The column of our small wooden arm consists of two uprights that stand in slots of a turntable. Nothing yet keeps them from lifting out, and that is this part's job. With the arm blocked, the lifting ram tries to tip the column with 1,100 N mm.

Measured from the swing axis on the turntable's upper face:
- the uprights are 2.5 mm thick and 20 mm deep from front to rear, with their middles 10.65 mm to each side;
- each has a slot just above the turntable, 2.5 mm high, from its front edge to its middle;
- the turntable has pilot holes 15.6 mm to each side, for 2.5 x 6 tapping screws;
- an M3 lock nut, 5.5 mm across flats and 4 mm high, sits on the axis. It is adjusted with a socket before the column goes on.

A plate that lies in the uprights' slots and is screwed to the turntable locks both at once. It is 2.5 mm plywood, cut by laser, which is the height of those slots.

Its own slots run from the rear edge to the middle, 10 mm deep, so plate and uprights slide fully into each other. They are 2.5 mm wide, without play, because any looseness here would show at the top of the column.

The screws sit in round ears of 3.5 mm radius, just outside the uprights, so the hold-down force has a short way to go. The heads clear the wood beside them by about 1.4 mm. The holes are 2.7 mm, and the thread is in the turntable.

The nut is taller than the plate. A 9 mm hole lets it stand through, with over 1 mm free round its corners, so the plate drops over a nut that is already set.

CAD program (FreeCAD, mm):

```python
"""Column foot. It goes on over the centre screw's nut, which lies open to a socket until then."""

import FreeCAD as App
import Part
from FreeCAD import Vector

PLY = 2.5  # laser-grade basswood plywood; it varies by 0.2, and the slots are cut to each batch as measured
RUN = 0.1  # between faces that turn on each other, set by their screw
LEAD_IN = 0.4  # on the corners of tabs and the mouths of halving slots
PIN_HOLE = 2.7
BARREL_GAP = 13.6  # between the two plates that hold a ram by its flange
FOREARM_GAP = BARREL_GAP + 2 * PLY  # a cradle fills it
COLUMN_GAP = FOREARM_GAP + 2 * RUN
COLUMN_BASE_W = 20
COLLAR_W = 30
FOOT_SCREW_Y, EAR_R, FOOT_HOLE = 15.6, 3.5, 9
SIDE_Y = (COLUMN_GAP + PLY) / 2


def halving(depth, width):
    """A slot for a crossing plate, from an edge at the origin along +x, with a flared mouth."""
    half = [(-LEAD_IN, width / 2 + LEAD_IN), (0, width / 2 + LEAD_IN), (LEAD_IN, width / 2), (depth, width / 2)]
    points = [Vector(x, -y, 0) for x, y in half] + [Vector(x, y, 0) for x, y in half[::-1]]
    return Part.Face(Part.makePolygon(points + points[:1])).extrude(Vector(0, 0, PLY))


plate = Part.makeBox(COLUMN_BASE_W, COLLAR_W, PLY, Vector(-COLUMN_BASE_W / 2, -COLLAR_W / 2, 0))
screws = [Vector(0, s * FOOT_SCREW_Y, 0) for s in (-1, 1)]
foot = plate.multiFuse([Part.makeCylinder(EAR_R, PLY, p) for p in screws]).removeSplitter()

cuts = [Part.makeCylinder(PIN_HOLE / 2, PLY, p) for p in screws]
for s in (-1, 1):
    slot = halving(COLUMN_BASE_W / 2, PLY)
    slot.rotate(Vector(0, 0, 0), Vector(0, 0, 1), 180)
    slot.translate(Vector(COLUMN_BASE_W / 2, s * SIDE_Y, 0))
    cuts.append(slot)
cuts.append(Part.makeCylinder(FOOT_HOLE / 2, PLY))
foot = foot.cut(cuts).removeSplitter()

result = foot
Part.show(result)
```
